Hold a small servo upright, shaft down, over the ball screw that lifts a cutting head. With the screw's axis and the top face of the slide's base as datum, the motor has a 60 mm flange, a 50 mm pilot and four screws M5 on a 70 mm circle, and the coupling, 30 across, ends 2 mm below the face; the base offers M6 threads 55 mm to either side, 15 and 35 mm behind the axis. A moving mast passes 38 mm in front of the axis, and a switch flag 81 mm to one side. The motor weighs 2 kg with its 24 V holding brake and reacts with up to 3.8 N m, while the screw's own bearing takes the thrust. One per machine, 120 a year.

Since the thrust stays in the screw's bearing, a plain plate on top of the base is enough; no box or webs are needed. It is milled from 6061-T6, 148 x 80 x 12 mm.

The 50 mm bore centres the motor on the plate, with a small lead-in for its pilot, and is wide enough for the 30 mm coupling to pass. The 12 mm thickness gives the motor's M5 screws about 10 mm of thread, two diameters. Four 6.6 mm holes take the M6 screws into the base. They leave the plate 0.3 mm of play each way, more than a small disc coupling should take. So the M6 screws stay loose until the coupling is clamped on both shafts and a few turns of the screw have drawn the motor into line; then they are tightened. This is done before the cutting head is hung on, with 24 V on the motor's brake: without it the screw is held fast, and with it a hung head would sink.

The front edge lies 35 mm ahead of the axis: 5 mm beyond the motor's flange and 3 mm short of the passing mast. The sides end at 74 mm, 7 mm clear of the flag. The two front corners are cut off by 30 mm.

The model, in CadQuery:

```python
"""Z motor bracket. The screw's axis stands at x = 0, y = -195, the base's top face lies at z = 1250, and the front is toward -y."""

import math
import cadquery as cq

CLEAR = {3: 3.4, 4: 4.5, 5: 5.5, 6: 6.6, 8: 9, 10: 11, 12: 13.5, 24: 25}  # ISO 273
LEAD_IN = 0.6
Z_SERVO = (60, 137, 50, 70, 5, 14, 30, 30)
SADDLE_Y = 150
Z_BASE_Z = (875, 1250)
SCREW_Y = -195
Z_BRACKET_CORNER = 30
Z_BRACKET_HALF, Z_BRACKET_Y, Z_BRACKET_THICK, Z_BRACKET_SCREWS = 74, (-230, -SADDLE_Y), 12, [(x, y) for x in (-55, 55) for y in (-180, -160)]


def span(pair):
    return abs(pair[1] - pair[0])


top = Z_BASE_Z[1] + Z_BRACKET_THICK
bolt_pitch = Z_SERVO[3] / math.sqrt(2)

bracket = (
    cq.Workplane("XY", origin=(0, Z_BRACKET_Y[0], Z_BASE_Z[1]))
    .box(2 * Z_BRACKET_HALF, span(Z_BRACKET_Y), Z_BRACKET_THICK, centered=(True, False, False))
    .edges("|Z and <Y")
    .chamfer(Z_BRACKET_CORNER)
    .faces(">Z")
    .workplane(origin=(0, SCREW_Y, top))
    .cskHole(Z_SERVO[2], Z_SERVO[2] + 2 * LEAD_IN, 90)
    .faces(">Z")
    .workplane(origin=(0, SCREW_Y, top))
    .rarray(bolt_pitch, bolt_pitch, 2, 2)
    .hole(5)
    .faces(">Z")
    .workplane(origin=(0, 0, top))
    .pushPoints(Z_BRACKET_SCREWS)
    .hole(CLEAR[6])
)

result = bracket
```
